This part cools a row of four power transistors on a circuit board in a fan-blown supply. Each supply has two, so 40,000 a year are needed.

Sizes are in mm, from the board's face and from the plane on which the transistors sit.

- Transistors: TO-247, 15.9 wide and 5 thick, on insulating pads 18 wide. Their M3 screw holes are 19.1 above the board.
- Heat: 26 W in all.
- Live solder pads reach to 0.6 in front of the seating plane; metal on the board must stay 2.5 away from them.
- Room: 32 high, 24 deep behind the seating plane, 80 long.
- Air blows along the row, at up to 60 °C.
- The board is 1.6 thick and can take M3 screws from its other side.

The air runs along the row, so a constant section with lengthwise fins suits it: extruded 6063 aluminium, sawn to 74 mm. That is four devices at 18.5 mm pitch, with 0.5 mm between their pads.

A 5 mm spine spreads the heat into eight 1 mm fins, 17 mm deep. The lowest fin lies on the board and the foot takes 3 mm of the two lowest gaps, so the fins offer about (15 × 17 − 4 × 3) × 74 = 18,000 mm² to the air. Gaps of 3.1 mm stay open and can be extruded.

The device holes fall midway between two fins, so drill and tap run out into a gap and don't cut a fin.

The spine ends 4 mm above the board, and the foot stands 2 mm behind the seating plane. That puts it 2.6 mm from the live pads. The foot is a solid block, 6 mm wide and 9.3 high, with two M3 threads 6 mm deep, 44 mm apart, for screws through the board. Overall the sink is 30 mm high and 22 deep.

CAD program (CadQuery, mm):

```python
"""Short heat sink."""

import cadquery as cq

M3 = 3
SINK_H, SPINE_T, FIN_L, FIN_T, FINS = 30, 5, 17, 1, 8
REBATE, FOOT_W = (2, 4), 6  # the foot stands back from the devices' live pads
FOOT_Y = REBATE[0] + FOOT_W / 2
FIN_PITCH = (SINK_H - FIN_T) / (FINS - 1)
DEVICE_Z, FOOT_TAP = FIN_T / 2 + 4.5 * FIN_PITCH, 6
SHORT_SINK = 74
SHORT_DEVICES = [18.5 * (1.5 - i) for i in range(4)]
SHORT_FEET = (22, -22)

length = SHORT_SINK
devices = SHORT_DEVICES
feet = SHORT_FEET

# The section, up the finned side and back down the spine
tip = SPINE_T + FIN_L
profile = [(REBATE[0], 0)]
for i in range(FINS):
    z = i * FIN_PITCH
    profile += [(tip, z), (tip, z + FIN_T)]
    if i < FINS - 1:
        root = REBATE[0] + FOOT_W if i < 2 else SPINE_T  # the foot makes the two lowest gaps shallower
        profile += [(root, z + FIN_T), (root, z + FIN_PITCH)]
profile += [(0, SINK_H), (0, REBATE[1]), REBATE]

sink = (
    cq.Workplane("YZ")
    .polyline(profile)
    .close()
    .extrude(length / 2, both=True)
    .edges("|X")
    .fillet(0.4)
)

device_holes = (
    cq.Workplane("XZ", origin=(0, 0, DEVICE_Z))
    .pushPoints([(x, 0) for x in devices])
    .circle(M3 / 2)
    .extrude(-(SPINE_T + 1))
)
foot_holes = (
    cq.Workplane("XY")
    .pushPoints([(x, FOOT_Y) for x in feet])
    .circle(M3 / 2)
    .extrude(FOOT_TAP)
)

result = sink.cut(device_holes).cut(foot_holes)
```
